A motor that always turns the same way has to rock a spray nozzle up and down. Between its shaft and a connecting link sits the crank described here. Distances are outward from the turret's wall.

- Shaft: 10 mm, ending at 13, with a flat 4 mm from its axis over the last 7 mm.
- Four screw heads stand on the wall round the shaft, at 19 mm radius, up to 5 high. The crank passes over them.
- The link has a 5 mm eye, 8 mm wide, whose middle runs at 26. It is 53.5 long and drives a 30 mm lever, which must swing through 45° in all.
- Up to 60 rpm; the motor is limited to 5 N m.
- No play on the shaft, since the motion loads it both ways. Removable with hex keys.
- Constant spray. 200 per year.

The swing settles the throw: 30 mm × sin 22.5° = 11.5 mm. At 5 N m, with the link square to the crank, the pin carries 435 N.

I mill the crank from 304 as a plain block, 36 × 18 × 7 mm. Seven millimetres fill the length of the shaft's flat and leave 1 mm above the screw heads that the arm sweeps over.

The 10 mm bore is slit on the side away from the pin, and an M4 screw across the slit closes it, so no play is left to hammer. An M4 set screw on the shaft's flat backs the clamp and fixes the angle. Both screws enter from the same side, for one key position.

The pin is an M5 screw in a thread through the full 7 mm. The eye's middle is 13 mm off the crank's face, so 435 N bend the pin with 5.7 N m. That is about 890 MPa in a bare screw's core, twice the yield of A2-70. The screw must therefore clamp the eye on a separate stainless steel spacer, 9 mm in diameter, 5.2 in the bore and 9 long, which fills the gap to the crank. A preload of 4 kN, 280 MPa in the screw, keeps the spacer's foot closed. Between the screw's hole and the bore 4 mm of metal remain.

The part in CadQuery (millimetres):

```python
"""Crank. The shaft's axis is z, and the pin lies on +x. z = 0 is the face towards the turret's wall, 6 mm from it."""

import cadquery as cq

CLEAR = {3: 3.4, 4: 4.5, 5: 5.5, 8: 9}  # clearance holes
B6000 = (10, 26, 8)
THROW = 11.5
LEVER = 30
CRANK_T = 7
CRANK_W = 18
CRANK_ENDS = (-15, 21)
SLIT = 1.5
ARM_PLAY = 0.02
CRANK_CLAMP = -9.5


def crank_blank(thickness):
    return (
        cq.Workplane("XY", origin=(sum(CRANK_ENDS) / 2, 0, 0))
        .box(CRANK_ENDS[1] - CRANK_ENDS[0], CRANK_W, thickness, centered=(True, True, False))
        .edges("|Z")
        .fillet(2)
    )


thickness = CRANK_T
bore = B6000[0] + ARM_PLAY
pin = THROW
clamp = CRANK_CLAMP
width = CRANK_W
hub = CRANK_W

shaft_hole = cq.Workplane("XY").circle(bore / 2).extrude(thickness)
pin_hole = cq.Workplane("XY").center(pin, 0).circle(5 / 2).extrude(thickness)
slit = cq.Workplane("XY").center(-LEVER / 2, 0).rect(LEVER, SLIT).extrude(thickness)

# the XZ workplane's normal is -y
clamp_plane = cq.Workplane("XZ", origin=(clamp, 0, thickness / 2))
clamp_clearance = clamp_plane.circle(CLEAR[4] / 2).extrude(-(width / 2 + 2))
clamp_thread = clamp_plane.circle(4 / 2).extrude(width / 2 + 2)
set_screw = cq.Workplane("XZ", origin=(0, 0, thickness / 2)).circle(4 / 2).extrude(-(hub / 2 + 1))

arm = (
    crank_blank(thickness)
    .cut(shaft_hole)
    .cut(pin_hole)
    .cut(slit)
    .cut(clamp_clearance)
    .cut(clamp_thread)
    .cut(set_screw)
)

result = arm
```
